In a servo's gearbox this wheel turns round a fixed post and drives a pinion shaft above it. Heights are from the gearbox floor.

- Driving pinion: 11 teeth, module 0.3, 20 degrees, profile shift +0.45, axis 9.0 mm away, teeth from 1.3 to 3.6 mm. Reduction 49:11.
- Post on the wheel's own axis: 6 mm across, with a bush flange up to 5.3 mm.
- Driven shaft: its end has 10 teeth of module 0.4, shift +0.4, turned down to 4.2 mm, from 5.3 mm to a shoulder at 7.0 mm. The wheel must be fast on it.
- Neighbours: a disc below ends at 1.3 mm; a 6.8 mm pinion on the 9.0 mm axis starts at 3.6 mm; a gear above starts at 7.4 mm.
- 0.28 N m at stall, 700 rpm, greased.
- 100,000 a year.

The teeth are needed low down, but the shaft can only be gripped above the post. The wheel therefore becomes a bell: a 49-tooth rim 1.5 mm thick at the bottom, and a roof 1.5 mm thick at the top, 5.3 mm high in all. The rim keeps 0.4 mm to the disc below and to the pinion above.

The 6.5 mm bore clears the post by at least 0.25 mm. The outside is 9 mm, which leaves a wall of 1.25 mm and passes the neighbouring pinion with 1.1 mm to spare.

A toothed hole in the roof fits the shaft's ten teeth and is 0.02 mm tight on their tips. At 0.28 N m their flanks bear with only about 30 MPa, so nothing relies on friction.

16MnCr5 is turned, broached, hobbed on that hole so that the teeth run true to it, then case-hardened for the flanks.

The model, in build123d:

```python
"""Second wheel. A bell that covers the fixed post. Its underside is at z = 0, which is 1.7 mm above the gearbox floor."""

from collections import namedtuple
from math import acos, cos, pi, radians, sin, tan
from build123d import *

LEAD_IN = 0.3
Teeth = namedtuple("Teeth", "module count shift backlash topped", defaults=[0])
TOPPED = 0.15  # modules off the pinions' tips, which leaves lands of half a module; the contact ratios are 1.35
WHEEL_2 = Teeth(0.3, 49, -0.45, 0.025)
PINION_2 = Teeth(0.4, 10, 0.4, 0.015, TOPPED)
PRESSURE_ANGLE = 20


def pitch_r(teeth):
    return teeth.module * teeth.count / 2


def tip_r(teeth):
    return pitch_r(teeth) + teeth.module * (1 + teeth.shift - teeth.topped)


def root_r(teeth):
    return pitch_r(teeth) + teeth.module * (teeth.shift - 1.25)


STUB_PRESS = 0.02
ROOT_RELIEF = 0.1  # modules: the teeth of the wheel's hole stay clear of the stub's root fillets
WHEEL_2_H = 1.5
STUB_2_D = 4.2
BELL_D, BELL_BORE, BELL_H, BELL_ROOF = 9, 6.5, 5.3, 1.5
ON_BASE = (Align.CENTER, Align.CENTER, Align.MIN)


def polar(radius, angle):
    return radius * cos(angle), radius * sin(angle), 0


def gear_outline(teeth, gap_first=False, relief=0.0):
    """Involute teeth with rounded roots. A tooth points along +x, or a gap; relief raises the roots by so many modules."""
    alpha, pitch = radians(PRESSURE_ANGLE), 2 * pi / teeth.count
    base = pitch_r(teeth) * cos(alpha)
    thickness = teeth.module * (pi / 2 + 2 * teeth.shift * tan(alpha)) - teeth.backlash

    def half_angle(radius):
        roll = acos(min(base / radius, 1))
        return thickness / (2 * pitch_r(teeth)) + tan(alpha) - alpha - tan(roll) + roll

    root = root_r(teeth) + relief * teeth.module
    foot = root + 0.2 * teeth.module
    flank = [foot + (tip_r(teeth) - foot) * k / 4 for k in range(5)]
    edges = []
    for k in range(teeth.count):
        middle = (k + 0.5 * gap_first) * pitch
        points = [polar(r, middle - half_angle(r)) for r in flank] + [polar(tip_r(teeth), middle)]
        points += [polar(r, middle + half_angle(r)) for r in flank[::-1]]
        points += [polar(root, middle + pitch / 2), polar(foot, middle + pitch - half_angle(foot))]
        edges += [Edge.make_three_point_arc(*points[i:i + 3]) for i in range(0, len(points) - 2, 2)]
    return Face(Wire(edges))


def stub_hole(pinion, stub_d):
    """The toothed hole that grips a pinion's stub."""
    with BuildSketch() as hole:
        add(gear_outline(pinion, relief=ROOT_RELIEF))
        Circle((stub_d - STUB_PRESS) / 2, mode=Mode.INTERSECT)
    return hole.sketch


with BuildPart() as wheel:
    extrude(gear_outline(WHEEL_2, gap_first=True), WHEEL_2_H)
    Cylinder(BELL_D / 2, BELL_H, align=ON_BASE)
    chamfer(wheel.edges().group_by(Axis.Z)[-1], LEAD_IN)
    Cylinder(BELL_BORE / 2, BELL_H - BELL_ROOF, align=ON_BASE, mode=Mode.SUBTRACT)
    extrude(stub_hole(PINION_2, STUB_2_D), BELL_H, mode=Mode.SUBTRACT)

result = wheel.part
```
